- Carries steam out through a pressure cooker's lid and is the seat for the weight that sets 80 kPa.
- Datum: top of the lid's crown; heights along the axis.
- Lid: 3 mm thick, 10.2 mm hole, 16 mm flat on top.
- Below: an M10 × 1 nut with an O-ring, 10 × 1.5, that needs a smooth shank from 3 to 5.1 mm below datum. The nut's side inlets start 20.3 below; keep them clear.
- Weight: 104 g, bore 8.2 mm, lower face at 21. Its 90° cone must meet the mouth at height 44.
- The weight carries a spring-wire ring, 0.7 mm wire on a 4.2 mm mean radius, at height 24.5. It must stop the lift after 2.5 mm, yet pass at a firm push or pull.
- Steam: up to 0.9 g/s at 117 °C.
- 200,000 a year.

The bore sets the pressure: 104 g on a 4 mm mouth gives 0.104 × 9.81 / 12.57 = 0.081 MPa. The mouth's edge must stay sharp and clean under the cone, so the pipe is stainless steel 303, turned from 14 mm hexagon bar. The hexagon stays as the flange on the lid and as the hold for a spanner.

Below it the shank is plain for 5.6 mm, past the O-ring, and then threaded M10 × 1. It ends 18 mm below datum, 2.3 mm short of the nut's inlets.

Above, the pipe is 8 mm thick, with 0.2 mm of play in the weight's bore. A 7 mm neck gives the wire ring room to hang free. The neck ends in a 20° shoulder that the wire meets after 2.5 mm of lift. The tip has the same slope. Both are shallow enough to open the ring when the cook pushes the weight on or pulls it off.

CAD program (FreeCAD, mm):

```python
"""Vent pipe."""

from math import cos, radians, sin, tan
import FreeCAD as App
import Part
from FreeCAD import Vector

valve_thread = 10
hex_af, hex_h, collar_d, collar_h = 14, 9, 11, 3
pipe_d, pipe_h, pipe_tail, neck_d, neck_z, vent_bore = 8, 44, 18, 7, 22, 4
core_z = 21
clip_wire = 0.7
clip_r = 4.2
clip_z = 3.5
weight_lift = 2.5
clip_slope = 20
tip_h, shoulder_h = (step / tan(radians(clip_slope)) for step in (1, (pipe_d - neck_d) / 2))
clip_reach = ((clip_r - neck_d / 2) * cos(radians(clip_slope)) - clip_wire / 2) / sin(radians(clip_slope))
neck_top = core_z + clip_z + weight_lift - clip_reach


def turned(*points):
    """A solid about Z from an outline of (radius, height)."""
    outline = [Vector(x, 0, z) for x, z in points]
    face = Part.Face(Part.makePolygon(outline + outline[:1]))
    return face.revolve(Vector(0, 0, 0), Vector(0, 0, 1), 360)


def hexagon(af, height):
    """A hexagon on z = 0 with its corners chamfered at both ends."""
    face, c = af / 2 - 0.1, af / 10
    corner_r = af / 2 / cos(radians(30))
    corners = [Vector(corner_r * cos(radians(a)), corner_r * sin(radians(a)), 0) for a in range(0, 360, 60)]
    prism = Part.Face(Part.makePolygon(corners + corners[:1])).extrude(Vector(0, 0, height))
    return prism.common(
        turned((0, 0), (face, 0), (face + c, c * 0.6), (face + c, height - c * 0.6), (face, height), (0, height))
    )


r, neck, step = pipe_d / 2, neck_d / 2, (pipe_d - neck_d) / 2
stem = turned(
    (0, -pipe_tail), (valve_thread / 2 - 0.7, -pipe_tail), (valve_thread / 2, 0.7 - pipe_tail), (valve_thread / 2, hex_h),  # M10 x 1
    (collar_d / 2, hex_h), (collar_d / 2, hex_h + collar_h), (r, hex_h + collar_h + (collar_d - pipe_d) / 2),
    (r, neck_z - 2 * step), (neck, neck_z), (neck, neck_top), (r, neck_top + shoulder_h), (r, pipe_h - tip_h), (r - 1, pipe_h), (0, pipe_h),
)
bore = Part.makeCylinder(vent_bore / 2, pipe_tail + pipe_h, Vector(0, 0, -pipe_tail))
pipe = hexagon(hex_af, hex_h).fuse(stem).cut(bore).removeSplitter()

result = pipe
Part.show(result)
```
